This is the tip that squirts the weeds. A valve upstream opens for about a tenth of a second, and in that time we want a little over 1 ml on the plant, 8 cm below, as a solid stream and not a mist.

It screws into the end of a plastic lance. Taking the lance's end face as datum, that has an M6 thread 14 mm deep and is 10 mm across. A rubber washer of 6 x 10 x 1.5 goes between the two and is squeezed to 1.2. The liquid is water-based weed killer at 2 bar. It will clog now and then, so a grower must be able to unscrew it by hand in the field. Keep it light, as it rides on a small arm. Twenty a year.

At 2 bar water leaves at about 20 m/s. A 1 mm hole passes some 16 ml/s in theory and about 13 after losses, so 1.3 ml in a tenth of a second. The hole is 3 mm long, three times its width, to guide the liquid into a solid stream. A short cone leads into it from a 2.5 mm bore, which is easy to rinse.

I turn it from acetal: light, unharmed by water, and it cuts cleanly at so small a bore. A printed hole would be too rough for a clean jet.

The head is 15 mm across and 9 long, wide enough for two fingers and to cover the washer fully. The M6 stud is 13.2 mm long; less the squeezed washer, 12 go into the lance and stop short of the thread's end. A 4.6 mm groove under the head lets the thread run out. There the pressure pulls with 16 N at most on 12 mm², about 1.3 MPa.

The part in CadQuery (millimetres):

```python
"""Nozzle. z = 0 is the head's face under the washer; the lance's end face lies at z = 1.2, and the jet leaves toward -z."""

import cadquery as cq

TIP_L = 9
JET = 1
JET_L = 3
JET_BORE = 2.5
JET_STUD = 12
PACKING_FITTED = 1.2

NOZZLE_TOP = PACKING_FITTED + JET_STUD

# (diameter, z) along the outside and the bore
outside = [
    (11, -TIP_L), (15, 2 - TIP_L), (15, 0),
    (4.6, 0), (4.6, 1.6), (6, 1.6),
    (6, NOZZLE_TOP - 0.7), (4.6, NOZZLE_TOP),
]
inside = [
    (JET, -TIP_L), (JET, JET_L - TIP_L),
    (JET_BORE, JET_L - TIP_L + 0.45), (JET_BORE, NOZZLE_TOP),
]

result = (
    cq.Workplane("XZ")
    .polyline([(d / 2, z) for d, z in outside + inside[::-1]])
    .close()
    .revolve(360, (0, 0), (0, 1))
)
```
